On a robot's elbow, plugs and a cable harness lie in a shallow box that needs a removable cover against spatter and knocks. Measured from the elbow axis, x forward and y up, the box's flat face has corners at (75, 106), (121, 54), (155, 88), (155, 262) and (75, 262) mm, all rounded to 15 mm. It has M4 threads at (97, 255.5), (133, 255.5) and (136, 78). A harness sleeve 36 mm across enters square to the slanting lower rear side at (98, 80), its centre 23.5 mm above the face, and shifts a few millimetres as the elbow turns. It ends at a tie 30 mm inside, at (120, 100). Nothing inside stands higher than the sleeve. Yearly need: 3,000.

The sleeve's top lies 23.5 + 18 = 41.5 mm above the face. A cover 54 mm high with a 2.5 mm wall has 51.5 mm inside, so 10 mm remains above it for the harness to move.

The shape is a deep lid, open on one side, with no undercut. At 3,000 a year that suits die casting in aluminium A380. The sides have 2.5° of draft so that the lid leaves the die.

The sleeve enters through an arched opening, 45 mm wide at its round top, which leaves 4.5 mm on each side. It is open toward the joint face, so the cover goes on over a harness that is already tied down.

At each thread the side wall is notched in to a 4 mm lug with a 4.5 mm hole. The screws stay short and a driver reaches them from outside. The notch at (136, 78) comes close to the sleeve: the screw lies 27 mm from the sleeve's centre line, the sleeve takes 18 mm of that and the notch with its wall 8 mm, so 1 mm remains. That is enough only because the tie holds the sleeve still there; the tie's head must sit on the side away from the notch. The front edge has a 45° bevel, 20.5 mm each way.

The model, in FreeCAD:

```python
"""Cable box cover."""

import FreeCAD as App
import Part
from FreeCAD import Vector
from math import acos, atan2, cos, degrees, hypot, radians, sin, sqrt, tan

X, Y, Z = Vector(1, 0, 0), Vector(0, 1, 0), Vector(0, 0, 1)
CLEAR = {3: 3.4, 4: 4.5, 5: 5.5, 6: 6.6, 8: 9, 10: 11, 12: 13.5, 16: 18}


def polar(r, angle):
    return r * cos(radians(angle)), r * sin(radians(angle))


def corners(points, r):
    """The corner circles of an anticlockwise convex polygon."""
    circles = []
    for a, b, c in zip(points[-1:] + points[:-1], points, points[1:] + points[:1]):
        into = Vector(b[0] - a[0], b[1] - a[1], 0).normalize()
        out = Vector(c[0] - b[0], c[1] - b[1], 0).normalize()
        centre = Vector(*b, 0) + (out - into).normalize() * (r / sqrt((1 + into.dot(out)) / 2))
        circles.append((centre.x, centre.y, r))
    return circles


def outline(circles, z=0, grow=0):
    """The wire of a band laid anticlockwise round circles (x, y, r), grown all round by grow."""
    angles = []
    for (x0, y0, r0), (x1, y1, r1) in zip(circles, circles[1:] + circles[:1]):
        angles.append(degrees(atan2(y1 - y0, x1 - x0) - acos((r0 - r1) / hypot(x1 - x0, y1 - y0))))
    edges = []
    for i, (x, y, r) in enumerate(circles):
        start, end = angles[i - 1], angles[i]
        centre = Vector(x, y, z)
        edges.append(Part.makeCircle(r + grow, centre, Z, start, start + (end - start) % 360))
        x1, y1, r1 = circles[(i + 1) % len(circles)]
        a = centre + Vector(*polar(r + grow, end), 0)
        b = Vector(x1, y1, z) + Vector(*polar(r1 + grow, end), 0)
        edges.append(Part.LineSegment(a, b).toShape())
    return Part.Wire(edges)


COVER_WALL = 2.5
COVER_LUG = 4
COVER_BEVEL = 7
CASE_X0, CASE_X1 = 75, 155
CABLE_BOX_H = 54
CABLE_BOX = corners([(CASE_X0, 106), (121, 54), (CASE_X1, 88), (CASE_X1, 262), (CASE_X0, 262)], 15)
SLEEVE_D, SLEEVE_AT, SLEEVE_ANGLE = 45, (98, 80), 42
BOX_SPOTS = [(97, 255.5), (133, 255.5), (136, 78)]
BOX_BEVEL = 22


def cover_form(wall=0):
    draft, top, rim = tan(radians(2.5)), CABLE_BOX_H - wall, outline(CABLE_BOX)
    knee = CABLE_BOX_H - COVER_BEVEL - 0.4 * wall
    levels = [(0, 0), (knee, draft * knee), (top, draft * knee + 0.8 * (top - knee))]
    form = Part.makeLoft([outline(CABLE_BOX, z, -wall - lean) for z, lean in levels], True, True)
    bends = [e for e in form.Edges if any(abs(e.CenterOfMass.z - z) < 0.01 for z in (knee, top))]
    form = form.makeFillet(5 - wall, bends)

    x = CASE_X1 - BOX_BEVEL - 1.4 * wall
    triangle = Part.makePolygon([
        Vector(x + 40, 0, CABLE_BOX_H - 40),
        Vector(x + 40, 0, CABLE_BOX_H + 5),
        Vector(x - 5, 0, CABLE_BOX_H + 5),
        Vector(x + 40, 0, CABLE_BOX_H - 40),
    ])
    form = form.cut(Part.Face(triangle).extrude(Y * 300))

    for spot in BOX_SPOTS:
        centre = Vector(*spot, 0)
        nearest = rim.distToShape(Part.Vertex(centre))[1][0][0]
        mouth = centre + (nearest - centre).normalize() * 14
        notch = [(*spot, 4.5), (mouth.x, mouth.y, 8)]
        heights = (-1 if wall else COVER_LUG, CABLE_BOX_H + 1)
        wires = [outline(notch, z, wall + draft * (z - COVER_LUG)) for z in heights]
        form = form.cut(Part.makeLoft(wires, True, True))
    return form


def cover_holes():
    return [Part.makeCylinder(CLEAR[4] / 2, COVER_LUG, Vector(*spot, 0)) for spot in BOX_SPOTS]


def sleeve_notch():
    """Where the harness enters the elbow's cable box."""
    profile = outline([(0, -30, SLEEVE_D / 2 + 3), (0, 23.5, SLEEVE_D / 2)], -12)
    notch = Part.Face(profile).extrude(Z * 21)
    upright = App.Rotation(Y, Z, X, "ZXY")
    notch.Placement = App.Placement(Vector(*SLEEVE_AT, 0), App.Rotation(Z, SLEEVE_ANGLE) * upright)
    return notch


piece = cover_form().cut(cover_form(COVER_WALL))
piece = piece.cut(sleeve_notch())
for hole in cover_holes():
    piece = piece.cut(hole)

result = piece.removeSplitter()
Part.show(result)
```
